Above the three fuel tanks of a target drone lies a long fixed tray for electronics and pumps. Mechanics must still reach the tanks' hose elbows from above.

Distances run aft from the rear face of the front frame, and sideways from the centre line.

- It rests in the windows of four 6 mm frames, at 214, 434, 654 and 874. The windows are 192 wide, the last one 180. It goes in from behind.
- Tank middles are at 327, 547 and 767, with elbows 70 ahead of and behind each.
- Three loose trays, 164 × 200, cover the tanks. Each takes M3 screws 76 out, 80 ahead of and 20 behind its tank's middle.
- A circuit board sits at 129, on M3 screws 100 apart across and 70 along.
- The heaviest loose tray weighs 0.6 kg with the fuel in it; landing gives 9 g.
- 60 a year.

Access and support pull against each other, so the tray is a ladder. Three openings of 136 × 182 mm let a hand reach both elbows of each tank, and the loose trays close them again. The bars between openings are 38 mm wide and lie on the frames.

Beside each opening a 20 mm rail is left. The heaviest loose tray presses with 53 N at 9 g, 27 N a rail over a 214 mm span, or 0.71 N·m. Through a nut hole the 4 mm birch plywood sees about 17 MPa, which it carries well.

At 176 mm wide the tray passes the narrowest window with 2 mm a side. A 60 mm tenon enters the front frame, and the rear end finishes flush with the last one. Sixteen 4.2 mm holes take pronged nuts from below, so every screw can be turned from above. All of it is flat, so the laser cuts it in one go.

The part in FreeCAD (millimetres):

```python
"""Equipment tray. Has a hand hole over each tank's elbows, which a loose tray closes.

y runs aft from the aircraft's nose tip: the front frame's rear face is at y = 1296. z = 0 is the underside."""

import FreeCAD as App
import Part
from FreeCAD import Vector

PLY, TRAY = 6, 4
HINGE_FRAME = 1290
MAIN_FRAME = 2170
DECK_WIDTH = 176
DECK_TENON = 60
TANKS = (1623, 1843, 2063)
TRAYS = dict(zip(("avionics", "controller", "pump"), TANKS))
HAND_HOLE = (136, 182)
TRAY_FIXINGS = (76, (-80, 20))
TEE_NUTS = {3: (4.2, 3.5, 10, 1), 5: (6.5, 5.5, 15, 1.2)}  # barrel and its length, flange and its thickness
BOARD = 1425
BOARD_HOLES = (100, 70)
SIDES = (1, -1)  # left and right, or aft and forward


def plate(width, length, y):
    return Part.makeBox(width, length, TRAY, Vector(-width / 2, y, 0))


def pair(x, z):
    return [(x, z), (-x, z)]


BOARD_SCREWS = [(x * BOARD_HOLES[0] / 2, BOARD + y * BOARD_HOLES[1] / 2) for x in SIDES for y in SIDES]
TRAY_SCREWS = [place for y in TRAYS.values() for shift in TRAY_FIXINGS[1] for place in pair(TRAY_FIXINGS[0], y + shift)]

deck = plate(DECK_WIDTH, MAIN_FRAME - HINGE_FRAME, HINGE_FRAME + PLY)
deck = deck.fuse(plate(DECK_TENON, 2 * PLY, HINGE_FRAME)).removeSplitter()

holes = []
for y in TRAYS.values():
    hole = plate(*HAND_HOLE, y - HAND_HOLE[1] / 2)
    corners = [e for e in hole.Edges if e.BoundBox.ZLength > TRAY / 2]
    holes.append(hole.makeFillet(8, corners))
for x, y in TRAY_SCREWS + BOARD_SCREWS:
    holes.append(Part.makeCylinder(TEE_NUTS[3][0] / 2, TRAY, Vector(x, y, 0)))

result = deck.cut(holes)
Part.show(result)
```
